- One of two bolts that hold the side plates of a plate lifting clamp together. It also houses the sprung catch that locks the hand lever.
- Datum: outer face of the front plate, z outward, mm.
- Clamps plate 9.53, sleeve 34, plate 9.53, all with 16.5 holes, against an M16 nut 14.8 high, tightened to 70 N m.
- The lever sweeps over it at z = 6.47. The other bolt takes a 24 spanner, and the rigger should need only one.
- Catch: nose 5.0 diameter, body 6.5 diameter and 15 long, its shoulder at z = -0.5 when out; stroke 5.5 inward.
- Behind the catch: a spring 6 outside and 46.5 long, then an M8 × 8 set screw that seats it.
- A lifting shackle can lean on the middle of the sleeve with 18 kN over a width of 19.
- Rain and dust, oiled; 1,500 a year.

Clamping and latching share one axis, so this is a hollow M16 bolt, 70 mm long, turned from 42CrMo4 hexagon bar that is bought quenched and tempered. Stock of 23.8 mm across flats suits the 24 spanner. The head is only 5.5 high, which leaves 1 mm under the lever.

A 6.8 bore comes up from the threaded end and stops 6 mm short of the head's face. The 5.2 hole beyond it guides the nose, and the step stops the catch. The end is tapped M8, 11 deep, for the set screw.

Where the thread enters the nut, 70 N m gives about 22 kN over 157 - 36 = 121 mm², or 182 MPa. If the sleeve carried nothing, the shackle would bend the shank with 9 kN × 17 mm / 389 mm³ = 393 MPa. The steel bears both.

The part in CadQuery (millimetres):

```python
"""Latch bolt. The head bears on z = 0. The end is threaded M16 outside and M8 inside."""

import math

import cadquery as cq

BOLT_D = 16
BOLT_L = 70
LATCH_AF = 23.812
LATCH_HEAD = 5.5
LATCH_BORE = 6.8
NOSE_HOLE = 5.2
NOSE_GUIDE = 6
PLUG_D = 8
PLUG_TAP = 11
THREAD_CHAMFER = 1.5

head = (
    cq.Workplane("XY")
    .polygon(6, LATCH_AF / math.cos(math.pi / 6))
    .extrude(LATCH_HEAD)
)

bolt = (
    cq.Workplane("XY")
    .circle(BOLT_D / 2)
    .extrude(-BOLT_L)
    .faces("<Z")
    .chamfer(THREAD_CHAMFER)
    .union(head)
    .faces(">Z")
    .workplane()
    .hole(NOSE_HOLE)
    .faces("<Z")
    .workplane()
    .cboreHole(LATCH_BORE, PLUG_D, PLUG_TAP, BOLT_L + LATCH_HEAD - NOSE_GUIDE)
)

result = bolt
```
